Operators must see into a roll loader, but not reach in. This panel closes the upper part of one side.

1. It lies outside three steel posts, 75 mm wide and 600 mm apart. Each has two M5 threads, 490 mm apart in height. Datum: the middle of these six threads.
2. Screws with 13 mm washers are used. The panel may cover at most 1,275 x 680 mm around the datum.
3. On its inside it carries a steel plate, 320 x 180 mm and 2.9 kg. The plate's centre is 377.5 mm towards the front and 205 mm up. It has four M5 threads, 290 mm apart in length and 150 mm in height. Above it a rail joins the posts, flush with their outside; its underside is 295 mm above the datum.
4. It must stay clear, must not shatter when struck, and must not buckle between 15 and 30 °C.
5. 40 a year.

Clear and hard to shatter points to polycarbonate. I take 5 mm sheet, routed to 1,240 x 670 mm with 5 mm corner radii. That leaves 20 mm of sheet beyond the outer screws.

Polycarbonate grows more than the steel posts, by about 0.058 mm per metre and kelvin. Over the 600 mm from the middle to an outer post, 15 K makes 0.5 mm. The six post holes are therefore 7.5 mm, which leaves an M5 screw 1.25 mm all round, and the 13 mm washers still cover them.

The steel plate is held through four upright slots, 6.6 mm wide and 9.6 mm long. Their width can be closer, since the plate hangs on the panel and its screws are only 290 mm apart. The sheet stays whole behind the plate, with no opening to weaken it. But with its centre 205 mm up, the plate's upper edge, at 205 + 90 = 295 mm, touches the rail. A welded frame can be 1 or 2 mm out, and round 6.6 mm holes would give the plate's screws only 0.8 mm of play. The slots therefore start at the brief's height and run 3 mm further down: 2 mm for the frame and 1 mm for a gap. The fitter sets the plate 1 mm clear of the rail and tightens it there. The 13 mm washers cover the slots at either end. Under a true rail the plate's centre is then 204 mm up, and under a rail 2 mm low it is 202 mm up. The brief asks for 205 mm, so the buyer must agree before the plate is set lower; the panel is the same either way. All holes, the slots and the outline are cut in one clamping.

The model, in FreeCAD:

```python
"""Hatch panel, drawn flat about the datum: x runs to the rear, y up."""

import FreeCAD as App
import Part
from FreeCAD import Vector


def pair(half, middle=0):
    return (middle - half, middle + half)


def grid(firsts, seconds):
    return [(a, b) for a in firsts for b in seconds]


def about(centres, spots):
    return [(a + u, b + v) for a, b in centres for u, v in spots]


CLEAR = {3: 3.4, 4: 4.5, 5: 5.5, 6: 6.6, 8: 9, 10: 11, 12: 13.5, 16: 17.5, 20: 22, 24: 25}
PANE = 5
PANE_HOLE = 7.5  # lets the polycarbonate grow
TUBE = 75
FACE = TUBE / 2
FRAME_PITCH = 600
FRAME_Y = [FACE + k * FRAME_PITCH for k in range(3)]
PANEL_L = 1240
SIDE_PANEL_H = 670
SIDE_PANEL_Z = (1220, 1895)
HATCH_AT = (260 - FRAME_Y[1], 2100 - SIDE_PANEL_Z[1])
HATCH_SCREWS = grid(pair(145), pair(75))
HATCH_DROP = 3  # the plate can be set lower by this, clear of the rail above it
PANEL_ROWS, PANEL_EDGE = (-FRAME_PITCH, 0, FRAME_PITCH), 90


def rounded(w, h, r, depth):
    box = Part.makeBox(w, h, depth, Vector(-w / 2, -h / 2, 0))
    upright = [e for e in box.Edges if e.BoundBox.ZLength > depth / 2]
    return box.makeFillet(r, upright)


def panel_screws(width):
    return grid(PANEL_ROWS, pair(width / 2 - PANEL_EDGE))


def make_side_panel():
    panel = rounded(PANEL_L, SIDE_PANEL_H, 5, PANE)
    holes = [Part.makeCylinder(PANE_HOLE / 2, PANE, Vector(x, y, 0))
             for x, y in panel_screws(SIDE_PANEL_H)]
    return panel.cut(holes)


slots = about([(HATCH_AT[0], HATCH_AT[1] - HATCH_DROP / 2)], HATCH_SCREWS)
slot = rounded(CLEAR[6], CLEAR[6] + HATCH_DROP, 3, PANE)

result = make_side_panel().cut([slot.translated(Vector(x, y, 0)) for x, y in slots])
Part.show(result)
```
